A spraying drone needs a tray ahead of its frame for electronics and an obstacle sensor. Datum: craft centre line, on top of the frame's front beam; x to port, y aft from the craft's centre, z up; mm.

- Beam: M5 screws at (±38, -178), (±38, -216); its front face is at y -240, below z=0.
- Distribution board 72 x 120, underside at z -68, M3 at (±30, -316 ±54).
- Flight controller 84 x 116 above it, M3 at (±50, -290 ±40).
- Sensor head, about 1 kg, top face at z=0: M4 at x -82 and -116, y -393 and -407.
- Hood: screws from below at (±50, -350), (±50, -268), seating at z 30; seal face at z 22; its edge in plan runs through (±58, -166), (±58, -362), (±42, -404), with corners rounded 22, 40 and 22.
- Cables: a 34 seal facing the beam, at x=0, z -31; a 12 hole to starboard at y -342, z -31.
- Rain and condensation must not collect. 10,000 a year.

The two electronic units overlap in plan, so I stack them. The distribution board goes into a well 78 mm deep, and the flight controller bridges the well's mouth on the deck. The well's rear wall stands at y -244, which leaves 4 mm to the beam.

One A380 die casting forms deck, well, rim and posts. Walls are nominally 2.5 mm with 1.5° of draft or more, so the deep well releases. They thin to 1.9 mm at the rim's top, to 2 mm round the well's bottom edge, and to 1.5 mm round the bores of the hood's posts. The deck is 5 mm thick, and its M3 threads run right through. It continues to starboard as an outrigger of the same thickness, from which the sensor head hangs.

The rim rises to z 22 for the hood's seal. Four hollow posts reach z 30 and let the hood's screws enter from below.

Board posts keep the electronics off the well's floor, where two 8 mm holes drain it. A plain deck would hold water behind the flight controller: about 63 x 110 mm lies level inside the rim, and the controller stands between it and the well. The strips beside the controller, 13 mm wide, are shut in by its lugs and would not drain either. So three grooves 6 mm wide and 2 mm deep run into the well's mouth, and leave 3 mm of deck under them: one at x=25, from y -172 under the controller, so that its water runs down the wall clear of the cable seal, and one on each side at y -290, from x ±53. Cable openings and threads are drilled in a jig.

The part in CadQuery (millimetres):

```python
"""Nose frame."""

import math
import cadquery as cq

SIDES = (1, -1)
CAST_DRAFT = 1.5
PITCH = {3: 0.5, 4: 0.7, 5: 0.8, 6: 1, 8: 1.25, 10: 1.5}
TAP_DRILL = {3: 2.5, 4: 3.3, 5: 4.2, 6: 5, 8: 6.8, 10: 8.5}
ROOT_Y = 222
BEAM_H = 31
BEAM_WINDOW_D = 34
DECK_SCREWS = [(s * 38, y) for s in SIDES for y in (-44, -6)]
NOSE_PLAN = [(42, -404, 22), (58, -362, 40), (58, -166, 22)]
DECK_T, RIM_H, NOSE_WALL = 5, 22, 2.5
WELL, WELL_DEPTH = (-44, 44, -388, -244), 78
OUTRIGGER = [(-50, -318), (-128, -382, 8), (-128, -414, 6), (-72, -414, 6), (-46, -372)]
HOOD_SCREWS, HOOD_SEAT = [(s * 50, y) for s in SIDES for y in (-350, -268)], 30
HUB_Y = -316
HUB_Z = -68
HUB_SCREW = (30, 54)
WELL_DRAINS_Y, DRAIN_D, SENSOR_LEAD_Y = (-374, -258), 8, -342
FLIGHT_Y = -290
FLIGHT_EAR = (50, 40)
# Grooves that drain the deck into the well's mouth, behind the flight controller and on both sides of it
DECK_GROOVES, GROOVE_DEPTH = [(22, 28, WELL[3] - 6, -172), *[(s * 38, s * 53, FLIGHT_Y - 3, FLIGHT_Y + 3) for s in SIDES]], 2
RADAR_AT = (-70, -450, 560)
HEAD_SCREWS = [(x, y) for x in (-12, -46) for y in (43, 57)]
LEAD_HOLE_D = 12


def corners(a, b):
    return [(a, b), (-a, b), (-a, -b), (a, -b)]


def mirrored(points):
    """The whole outline from its right half."""
    return [*points, *[(-p[0], *p[1:]) for p in reversed(points) if p[0]]]


def outline(points):
    """A polygon with rounded corners; a point's third number is its own radius."""
    wire = cq.Wire.makePolygon([cq.Vector(p[0], p[1], 0) for p in points], close=True)
    for x, y, *radius in points:
        if radius:
            at = cq.Vector(x, y, 0)
            corner = min(wire.Vertices(), key=lambda v: (v.Center() - at).Length)
            wire = wire.fillet2D(radius[0], [corner])
    return wire


def oblong(x0, x1, y0, y1, r, inset=0):
    x0, x1 = sorted((x0, x1))
    x0, x1, y0, y1, r = x0 + inset, x1 - inset, y0 + inset, y1 - inset, r - inset
    return outline([(x0, y0, r), (x1, y0, r), (x1, y1, r), (x0, y1, r)])


def prism(wire, z, height, draft):
    """The outline raised from level z (lowered, if height is negative); it narrows by the draft."""
    return cq.Workplane(obj=wire).toPending().extrude(height, taper=draft).translate((0, 0, z))


def rod(d, start, way, length, draft):
    """A round boss or hole, up (way 1) or down (way -1); it narrows by the draft."""
    end_r = d / 2 - length * math.tan(math.radians(draft))
    return cq.Solid.makeCone(d / 2, end_r, length, cq.Vector(*start), cq.Vector(0, 0, way))


# Deck, rim and outrigger
nose = outline(mirrored(NOSE_PLAN))
cavity = nose.offset2D(-NOSE_WALL)[0]
piece = (
    prism(nose, 0, RIM_H, CAST_DRAFT)
    .union(prism(outline(OUTRIGGER), 0, DECK_T, 3))
    .cut(prism(cavity, RIM_H, DECK_T - RIM_H, 2.5))
)

# Well
piece = piece.union(prism(oblong(*WELL, 14), 0, -WELL_DEPTH, CAST_DRAFT))
piece = piece.faces("<Z").edges().fillet(4)
piece = piece.cut(prism(oblong(*WELL, 14, NOSE_WALL), DECK_T, NOSE_WALL - DECK_T - WELL_DEPTH, CAST_DRAFT))
for x, y in corners(*HUB_SCREW):
    piece = piece.union(rod(7.6, (x, HUB_Y + y, NOSE_WALL - WELL_DEPTH), 1, WELL_DEPTH - NOSE_WALL + HUB_Z, 3))

# Deck screws and grooves
for x, y in DECK_SCREWS:
    piece = piece.cut(rod(6.2, (x, -ROOT_Y - y, DECK_T), -1, DECK_T, 4))
for groove in DECK_GROOVES:
    piece = piece.cut(prism(oblong(*groove, 2), DECK_T, -GROOVE_DEPTH, CAST_DRAFT))

# Hood seats
for x, y in HOOD_SCREWS:
    piece = (
        piece.union(rod(9.4, (x, y, RIM_H), 1, HOOD_SEAT - RIM_H, CAST_DRAFT))
        .union(prism(oblong(x * 0.88, x * 1.15, y - 6, y + 6, 1), DECK_T, RIM_H - DECK_T, CAST_DRAFT))
        .cut(rod(7.6, (x, y, 0), 1, HOOD_SEAT - 3, CAST_DRAFT))
        .cut(rod(3.6, (x, y, HOOD_SEAT), -1, 3, 4))
    )

# Radar head screws
for x, y in HEAD_SCREWS:
    piece = piece.cut(rod(5.1, (RADAR_AT[0] + x, RADAR_AT[1] + y, DECK_T), -1, DECK_T, 4))

# M3 threads through the deck for the flight controller
piece = piece.cut(
    cq.Workplane("XY", origin=(0, FLIGHT_Y, DECK_T)).pushPoints(corners(*FLIGHT_EAR)).circle(3 / 2).extrude(-DECK_T)
)

# Blind M3 threads in the hub's bosses
drill_r, tap_depth = TAP_DRILL[3] / 2, 6
depth = tap_depth + 3 * PITCH[3]
hub_thread = (
    cq.Workplane("XZ")
    .polyline([
        (0, 0), (3 / 2, 0), (3 / 2, -tap_depth), (drill_r, -tap_depth),
        (drill_r, -depth), (0, -depth - 0.6 * drill_r),
    ])
    .close()
    .revolve(360, (0, 0, 0), (0, 1, 0))
)
for x, y in corners(*HUB_SCREW):
    piece = piece.cut(hub_thread.translate((x, HUB_Y + y, HUB_Z)))

# Beam window, drains and sensor lead through the well's walls
piece = (
    piece.cut(cq.Workplane("XZ", origin=(0, WELL[3], -BEAM_H)).circle(BEAM_WINDOW_D / 2).extrude(6))
    .cut(
        cq.Workplane("XY", origin=(0, 0, -WELL_DEPTH))
        .pushPoints([(0, y) for y in WELL_DRAINS_Y])
        .circle(DRAIN_D / 2)
        .extrude(4)
    )
    .cut(cq.Workplane("YZ", origin=(WELL[0], SENSOR_LEAD_Y, -BEAM_H)).circle(LEAD_HOLE_D / 2).extrude(6))
)

result = piece
```
